This part carries the foam seal along the front half of a long hatch in a drone's back. Stations run aft and widths are from the centreline: the opening starts at station 548 with a half width of 64 mm and 14 mm corners, and widens to 73 mm at station 822, where the next length of rim butts on. Shell and hatch are both 1.2 mm thick and curve in two directions; the hatch lies 0.15 mm proud and 0.6 mm inside the opening. The foam is 3 mm thick and must be squeezed by 30%, which presses about 15 N on each side. A 3 mm plywood wall stands under each edge, 76 to 79 mm out, with its top cut square and, at the wall's outer face, 4.45 mm below the shell's outer surface. A 6 mm plywood frame crosses under the shell ahead of the opening, with its aft face at station 548. Forty are needed a year.

The seat has to follow a surface that curves both ways, at a constant depth. Printing it from nylon powder gives that without a tool.

The foam's height sets the ledge: 1.2 mm of hatch and 2.1 mm of squeezed foam put it 3.3 mm under the hatch's face. It is 6 mm wide along the sides and 4 mm at the front. At 1.2 mm thick it bends little, since 15 N over 274 mm stresses it by less than 1 MPa. At the front it would sag between the sides, so its edge there is bonded to the plywood frame, over a gap of 0.1 mm.

Outside the opening the rim is about 3 mm thick. That fills the space between the shell and the outer face of the plywood wall, less a 0.1 mm bond line at each. It reaches 82 mm out, so it covers the wall's whole top edge with 3 mm to spare. But the wall's top is square and the rim's underside rises inward at more than 30°, so the joint opens to about 2 mm at the wall's inner face. Thin glue would hold only the outer corner; thickened epoxy must fill this wedge. The recess over the ledge is 0.3 mm larger than the opening, so the rim's edge never stands in the hatch's way.

The part in CadQuery (millimetres):

```python
"""Middle hatch rim."""

import math
import cadquery as cq

HULL_WALL = 1.2
GLUE = 0.1
HULL = [(85, 46, 272, 364, 2.0, 2.0), (140, 74, 256, 388, 2.3, 2.1), (260, 106, 232, 422, 2.5, 2.5), (400, 122, 217, 445, 2.5, 3.0),
        (570, 127, 214, 455, 2.5, 3.2), (740, 125, 215, 454, 2.5, 3.2), (900, 117, 223, 446, 2.5, 3.0), (1090, 100, 238, 428, 2.4, 2.6),
        (1240, 84, 251, 413, 2.3, 2.4), (1415, 66, 263, 395, 2.2, 2.2), (1600, 49, 282, 378, 2.1, 2.1), (1790, 30, 304, 362, 2.0, 2.0),
        (1835, 19, 312, 346, 2.0, 2.0), (1852, 7, 320, 335, 2.0, 2.0)]
STATIONS = [92, 108, 128, 152, 180, 215, 260, 310, *range(370, 1800, 60), 1815, 1832, 1843]
HULL_DRAFT = 0.025  # extra slope of crown and keel, away from the centreline
RING_Z = 329
REAR_HATCH = [(64, 548, 14), (76, 900, 400), (70, 1097, 14)]
HATCH_RISE = 0.15
LEDGE, LEDGE_T, RIM_LAP, RIM_JOINT = (6, 4), 1.2, 6, 822  # a rim under each opening, with a ledge along its sides and its ends
GASKET_GAP = 2.1
BAY_X = 76


def between(rows, y):
    """The values of a table at any station, on curves that never overshoot its rows."""
    k = min(max(sum(r[0] <= y for r in rows) - 1, 0), len(rows) - 2)

    def rate(i, j):
        return (rows[i + 1][j] - rows[i][j]) / (rows[i + 1][0] - rows[i][0])

    def slope(i, j):
        if i in (0, len(rows) - 1):
            return 1.3 * rate(min(i, len(rows) - 2), j)
        p, q = rate(i - 1, j), rate(i, j)
        return 2 * p * q / (p + q) if p * q > 0 else 0
    h = rows[k + 1][0] - rows[k][0]
    t = (y - rows[k][0]) / h
    return [(1 + 2 * t) * (1 - t)**2 * rows[k][j] + t * (1 - t)**2 * h * slope(k, j) + t * t * (3 - 2 * t) * rows[k + 1][j] + t * t * (t - 1) * h * slope(k + 1, j) for j in range(1, len(rows[0]))]


def hull_row(y):
    """Half width, keel, crown and fullness."""
    return between(HULL, y)


def hull_point(y, turn, inset):
    """A point of the skin; turn runs over the port side from the crown (0) to the keel (180)."""
    def on(y, turn):
        w, z0, z1, above, below = hull_row(y)
        s, c = math.sin(math.radians(turn)), math.cos(math.radians(turn))
        n = above if c > 0 else below
        r = (abs(s)**n + abs(c)**n)**(-1 / n)
        return cq.Vector(w * r * s, y, (z0 + z1) / 2 + ((z1 - z0) / 2 - HULL_DRAFT * w * r * abs(s)) * r * c)
    normal = (on(y, turn + 0.01) - on(y, turn - 0.01)).cross(on(y + 0.01, turn) - on(y - 0.01, turn)).normalized()
    return on(y, turn) - cq.Vector(normal.x, 0, normal.z) * (inset / (1 - normal.y**2))


def hull_section(y, inset, turns):
    points = [hull_point(y, turns[0] + (turns[1] - turns[0]) * k / 16, inset) for k in range(17)]
    skin = cq.Edge.makeSpline(points, parameters=list(range(len(points))))
    return cq.Wire.assembleEdges([skin, cq.Edge.makeLine(points[-1], points[0])])


def hull(y0, y1, inset, turns):
    """The part of the body between two stations and two turns."""
    stations = (y0, *(y for y in STATIONS if y0 + 5 < y < y1 - 5), y1)
    return cq.Workplane(obj=cq.Solid.makeLoft([hull_section(y, inset, turns) for y in stations]))


def crown(outline, inset):
    """The top of the fuselage round a hatch."""
    return hull(outline[0][1] - 35, outline[-1][1] + 45, inset - HATCH_RISE, (-85, 85))


def hatch_column(outline, grow=0.0):
    """The opening of a hatch, as a tall column."""
    points = [(x, y, 0) for x, y, _ in outline] + [(-x, y, 0) for x, y, _ in outline[::-1]]
    plan = cq.Face.makeFromWires(cq.Wire.makePolygon(points, close=True))
    for x, y, radius in outline:
        corners = [v for v in plan.Vertices() if math.hypot(abs(v.X) - x, v.Y - y) < 0.001]
        plan = plan.fillet2D(radius, corners)
    wire = plan.outerWire()
    if grow:
        wire = wire.offset2D(grow, "arc")[0]
    return cq.Workplane("XY").add(wire).toPending().extrude(600)


def crown_layer(outline, column, top, bottom):
    """What lies within a column, between two depths under a hatch's face."""
    return (
        crown(outline, top)
        .intersect(column.translate((0, 0, RING_Z + 22)))
        .cut(crown(outline, bottom))
    )


LEDGE_DEPTH = HULL_WALL + GASKET_GAP


def ledge_column(outline):
    """The clear opening inside a rim."""
    return hatch_column([(x - LEDGE[0], y + way * LEDGE[1], radius) for (x, y, radius), way in zip(outline, (1, 0, -1))])


def rim_layer(outline, half, ys):
    """Bonded under the shell, between the frame at its front and the next length of rim; its sunk ledge carries gasket and hatch."""
    column = (
        cq.Workplane("XY")
        .center(0, sum(ys) / 2)
        .rect(2 * half, ys[1] - ys[0] - 2 * GLUE)
        .extrude(600)
        .cut(ledge_column(outline))
    )
    return crown_layer(outline, column, HULL_WALL + HATCH_RISE + GLUE, LEDGE_DEPTH + LEDGE_T)


ys = (REAR_HATCH[0][1], RIM_JOINT + GLUE / 2)

result = rim_layer(REAR_HATCH, BAY_X + RIM_LAP, ys).cut(
    crown_layer(REAR_HATCH, hatch_column(REAR_HATCH, 0.3), 0, LEDGE_DEPTH)
)
```
